A belt pulley is clamped endwise on a spindle's tail, but the shaft's own shoulder is too narrow for it. This part goes between them. Lengths run from the shoulder towards the tail.

- Shaft: 25 mm seat; the shoulder is flat out to 27.85 mm.
- Pulley hub: 25 mm bore, edge chamfer unknown. A nut clamps it with about 9,100 N.
- Stationary rear cap: 36.6 mm bore from 0.5 to 5 mm. Its gap to this part is the first barrier against belt dust, and nothing may rub at 6,000 rpm.
- The pulley must clear the cap's outer face by at least 1 mm.
- 1,500 a year.

Pressed directly on the shoulder, a hub with a 1 mm bore chamfer would have under half a millimetre to sit on. The collar widens the seat to 36 mm and lowers the pressure on that hub to 9,100 / 423 = 22 N/mm².

Its other face still meets the narrow shoulder, at 9,100 / 101 = 90 N/mm², which C45 carries. For that reason the edges have only 0.2 mm chamfers; 0.5 mm would take a quarter of that contact.

The 36 mm outside also forms the dust gap, 0.3 mm from the cap. A length of 7 mm holds the pulley 2 mm off the cap. The ring is turned from tube, and both faces are ground so that the pulley runs square.

The model, in OpenSCAD:

```openscad
// Pulley collar.

$fn = 180;

SMALL_EDGE = 0.2;
PLAY = 0.04;  // the bore clears the shaft's 25 mm seat by this, on the diameter
TAIL_D = 25;
COLLAR_D = 36;  // the pulley is clamped against this collar
COLLAR_L = 7;

// Revolves (diameter, z) corners about Z.
module turned(outline) {
    rotate_extrude()
        polygon([for (p = outline) [p[0] / 2, p[1]]]);
}

// A ring with all four of its circular edges chamfered.
module ring(bore, outside, start, length, edge) {
    end = start + length;
    turned([
        [bore + 2 * edge, start],
        [outside - 2 * edge, start],
        [outside, start + edge],
        [outside, end - edge],
        [outside - 2 * edge, end],
        [bore + 2 * edge, end],
        [bore, end - edge],
        [bore, start + edge],
    ]);
}

bore = TAIL_D + PLAY;
outside = COLLAR_D;
length = COLLAR_L;
edge = SMALL_EDGE;

ring(bore, outside, 0, length, edge);
```
